A forward-looking radar must be fixed to the front of a small vehicle and keep its aim. This part joins it to two arms. Positions (across, up) are in mm from the radar's centre.

- The radar weighs 0.32 kg. Its flat back is 138 × 91 and must lie fully on this part. It has four holes for M5 at (±61, ±34), in a flange 8 mm thick, with screws from the front.
- The arms are 30 × 30 profiles that end in one upright plane behind this part. Each has an M8 thread in its end, at (±32, 25).
- Those M8 points lie behind the radar's back.
- Bumper rails stand 23 mm behind the arms' ends; the radar's plugs leave upward and downward.
- Exposed to knocks, sun and dust.

Production is 300 a year.

The radar's back and the arms' ends are parallel planes, so a flat plate joins them. It is laser-cut from 5052-H32 and powder coated. At 152 × 94 mm with 8 mm corners it stands just outside the radar all round and takes a knock from the side first.

The two M8 screws sit behind the radar, so their heads must not stand out. They are countersunk to 18 mm across. That takes 4.5 mm of depth, and with 6 mm of plate 1.5 mm remains under the cone.

The same 6 mm gives the four M5 threads more than one diameter of engagement, so the radar comes off from the front without nuts behind.

The load is small: 0.32 kg at 5 g is 16 N. Thickness follows from the screws, and it also keeps the plate stiff enough to hold the aim.

The model, in CadQuery:

```python
"""Radar plate."""

import cadquery as cq

BOTH = (-1, 1)
CLEAR = {3: 3.4, 4: 4.5, 5: 5.5, 6: 6.6, 8: 9, 10: 11}
BEAM = 30
BUMPER_Z = (405, 435)
RADAR_ARM_Y = 32
RADAR_Z = 440
RADAR_PLATE = (152, 94, 6)
RADAR_SCREWS = [(y, z) for y in (-61, 61) for z in (-34, 34)]

plate = (
    cq.Workplane("XY")
    .box(*RADAR_PLATE, centered=(True, True, False))
    .edges("|Z")
    .fillet(8)
    .faces(">Z")
    .workplane(origin=(0, 0, 0))
    .pushPoints(RADAR_SCREWS)
    .hole(5)
    .faces(">Z")
    .workplane(origin=(0, 0, 0))
    .pushPoints([(s * RADAR_ARM_Y, BUMPER_Z[1] + BEAM - RADAR_Z) for s in BOTH])
    .cskHole(CLEAR[8], 2 * CLEAR[8], 90)
)

result = plate
```
